A tall side wall stands on a low base and must not sway when someone pushes it; a diagonal strut steadies it. Measure from the corner where the wall's outer face meets the base's top. Two bought 45 degree fittings, 40 mm wide, are fixed to base and wall. The seat of the lower one is centred 434 mm out and 14 mm up, that of the upper one 14 mm out and 434 mm up; both lie square to the line between them. An M8 screw comes through each on that line and reaches 20 mm beyond the seat. The worst push puts 2.3 kN along the strut, in either direction. Indoors, ten a year.

The seats are 420 × √2 = 594 mm apart, and that is the length. The strut only sees push and pull along its axis, so I want a straight bar with a thread in the middle of each end. A 40 x 40 slotted profile in 6063 has a core that can be tapped M8, and it matches the fittings' width. It is sawn square at both ends, because the fittings supply the angle.

The load hardly tests it. The 15 mm core alone, less its thread, has 175 mm² and sees 13 MPa; it would buckle at about 8 kN without any help from the walls around it. The threads are 28 mm deep, so the screws clamp before they reach the bottom.

The model, in FreeCAD:

```python
"""Brace, drawn along z: the origin is the centre of the lower fitting's seat, not the corner of wall and base, and z runs to the upper seat."""

import FreeCAD as App
import Part
from FreeCAD import Vector

Z = Vector(0, 0, 1)
TAP_DRILL = {3: 2.5, 4: 3.3, 5: 4.2, 6: 5, 8: 6.8}
CELL, WEB, CORE_BOSS, CORE_THREAD = 40, 2.5, 15, 28
SLOT_LIP, SLOT_DEPTH = 3, 12
SLOT = [(4.1, 0), (4.1, SLOT_LIP), (10, SLOT_LIP), (10, 8.6), (6.6, SLOT_DEPTH)]
SLOT_SHELL = [(12.5, 0), (12.5, 9.6), (7.6, 14.5)]
RAIL_W = 105
RAIL_INNER = 940
RAIL_X, RAIL_SLOT = RAIL_INNER + RAIL_W / 2, (RAIL_W - CELL) / 2
SHEET = 2
COLUMN_X = 500
FRAME_HALF = 1.5 * CELL
WALL_OUT = COLUMN_X + FRAME_HALF + SHEET
CONNECTOR_SCREW = 43
BRACE_TOE = RAIL_X + RAIL_SLOT - CONNECTOR_SCREW
BRACE_RUN = BRACE_TOE - WALL_OUT
BRACE_LENGTH = BRACE_RUN * 2**0.5


def both_sides(half):
    """The half outline and its mirror image in x."""
    return [*half, *((-x, y) for x, y in reversed(half))]


def square_bar(size):
    """A square bar of the brace's length, centred on z."""
    return Part.makeBox(size, size, BRACE_LENGTH, Vector(-size / 2, -size / 2, 0))


def on_four_sides(half):
    """The outline as a bar of the brace's length, inwards from each side of the cell."""
    points = [Vector(x, y - CELL / 2, 0) for x, y in both_sides(half)]
    bar = Part.Face(Part.makePolygon(points + points[:1])).extrude(Z * BRACE_LENGTH)
    return [bar.rotated(Vector(0, 0, 0), Z, angle) for angle in (0, 90, 180, 270)]


tube = square_bar(CELL).cut(square_bar(CELL - 2 * WEB))
bar = tube.multiFuse([square_bar(CORE_BOSS), *on_four_sides(SLOT_SHELL)]).removeSplitter()
for slot in on_four_sides(SLOT):
    bar = bar.cut(slot)
bar = bar.cut(Part.makeCylinder(TAP_DRILL[8] / 2, BRACE_LENGTH))

# M8 in the core at both ends, with the threads at the major diameter
for z in (0, BRACE_LENGTH - CORE_THREAD):
    bar = bar.cut(Part.makeCylinder(8 / 2, CORE_THREAD, Vector(0, 0, z)))

result = bar.removeSplitter()
Part.show(result)
```
